- Carries the maker's name on the nose of an outdoor work vehicle.
- It sits on a flat, dark acrylic panel, inside the top of a raised border.
- Datum: the centre line and the top edge of the border's opening. The opening reaches 133 mm either side, down to 47 mm below that edge, then widens. Its top corners are cut at 45° by about 9 mm.
- A steel bar passes 36 mm ahead of the panel, its upper edge 56 mm below the datum edge at the centre.
- The panel must not be drilled here, and no load acts.
- Sun, rain and washing.
- Ten a year.

With no load and no holes allowed, the badge is simply bonded on. Acrylic on acrylic expands at the same rate, so sun doesn't shear the bond. Laser cutting gives clean edges with no tooling, and ten a year come from offcuts of 5 mm sheet.

The outline follows the opening with 1 mm of gap at the top and sides and a little more at the cut corners, so the border locates the badge against 1 mm shims at the top and sides. Nothing stops it from below, so the panel lies flat while the adhesive sets. The badge is 264 mm wide.

It is 71 mm high, so the middle of its lower edge passes behind the steel bar. At 5 mm thick it stays 31 mm clear of that bar. The lower corners slope inward, and every corner is rounded to 8 mm.

A blank plate wouldn't carry the name, so the laser engraves it 0.5 mm deep before it cuts the outline. The letters are 30 mm high and centred in the 55 mm that show above the bar, with 12.5 mm free above and below them. The name is at most 240 mm long, which leaves 12 mm at either end. The letters are filled with paint that contrasts with the sheet, a water-based one, because solvents can craze lasered acrylic. Their shapes come from the maker's artwork, so the model shows the plate without them.

The model, in OpenSCAD:

```openscad
// Badge plate.
//
// x = 0 is the centre line, and y is the height above the ground: the top edge of the border's opening lies at y = 774.
// The back, which is bonded to the panel, is z = 0.
// The maker's name is engraved in the front from the maker's artwork, 30 high and 0.5 deep, with its middle at x = 0, y = 745.5; it is left off here.

$fn = 96;

PANEL_T = 5;
BADGE = [[123, 773], [132, 764], [132, 724], [100, 702]];
CORNER_R = 8;

// A symmetric outline from its +x half.
function both_sides(points) =
    concat(points, [for (i = [len(points) - 1 : -1 : 0]) [-points[i][0], points[i][1]]]);

linear_extrude(height = PANEL_T)
    offset(r = CORNER_R)
        offset(delta = -CORNER_R)
            polygon(both_sides(BADGE));
```
